- Fixed upright shaft on which a drill's idler pulley spins, at up to 2,573 rpm.
- Datum: underside of the iron arm that holds it. The arm is 12 mm thick, with a 12 mm hole right through. The shaft must stay tight in it without a nut, because a cover's floor lies just below.
- Two bearings in the pulley, both of 15 mm bore: a 6902 from 33 to 40 mm, whose inner ring is 19.2 mm across outside, and a 6202 from 40 to 51 mm.
- Below the bearings, the pulley's bore narrows to 21 mm, from 13 mm upward.
- Both inner rings must be held against lifting. The pulley ends at 59 mm.
- Belt pull bends the shaft with up to 13 N m at the arm's top.
- 5,000 a year.

C45 bar, turned. The bearings' seat is cut first, and the shaft is then held by that seat for the pin, so the two run true to each other.

The pin is 12 mm long and knurled to 12.08 mm. Pressed into the 12 mm hole, it grips without a nut and ends flush below. At 13 N m its bending stress is 32 x 13,000 / (π x 12³) = 77 MPa.

Above the arm a 19 mm collar rises from 12 to 33 mm. Its lower face seats on the arm, and its upper face carries the bearings. At 19 mm it touches only the inner ring and clears the pulley's bore by 1 mm all round.

The seat is 15.005 mm, a light press for both bearings. A circlip groove starts at 51 mm, directly above the upper ring. The shaft ends at 54 mm, inside the pulley, with a small centre hole in its tip.

The part in CadQuery (millimetres):

```python
"""Idler shaft."""

import math
import cadquery as cq

NIP = 0.005
KNURL = 0.08
CLIP_GROOVE_W = 1.1
BEARINGS = {6201: (12, 32, 10, 18.4), 6202: (15, 35, 11, 21.4), 6203: (17, 40, 12, 24.4), 6205: (25, 52, 15, 33.6), 6902: (15, 28, 7, 19.2)}
SHAFT_CLIPS = {12: (11.5, 1, 3.3, 1.8, 3.3), 15: (14.3, 1, 3.6, 2.2, 3.3), 17: (16.2, 1, 3.8, 2.3, 3.3)}
IDLER_ARM_Z = 1415
IDLER_ARM_T = 12
IDLER_BEARING_Z = 1455
IDLER_STEADY_Z = IDLER_BEARING_Z - BEARINGS[6902][2]
IDLER_PIN_D = 12
IDLER_COLLAR_D = 19
CENTRE_D = 2.5


def tan(degrees):
    return math.tan(math.radians(degrees))


def clip_groove(r, floor, z, width=CLIP_GROOVE_W):
    """The points of a circlip's groove, from z upward."""
    return [(r, z), (floor, z), (floor, z + width), (r, z + width)]


r, pin, seat = (BEARINGS[6202][0] + NIP) / 2, (IDLER_PIN_D + KNURL) / 2, IDLER_STEADY_Z - IDLER_ARM_Z
clip = IDLER_BEARING_Z + BEARINGS[6202][2] - IDLER_ARM_Z
shaft = (
    cq.Workplane("XZ")
    .polyline([(0, 0), (pin - 0.5, 0), (pin, 0.5), (pin, IDLER_ARM_T), (IDLER_COLLAR_D / 2, IDLER_ARM_T), (IDLER_COLLAR_D / 2, seat), (r, seat),
               *clip_groove(r, SHAFT_CLIPS[15][0] / 2, clip), (r, clip + 2.5), (r - 0.5, clip + 3), (CENTRE_D / 2, clip + 3), (0, clip + 3 - CENTRE_D / 2 / tan(30))])
    .close()
    .revolve(360, (0, 0, 0), (0, 1, 0))
)

result = shaft
```
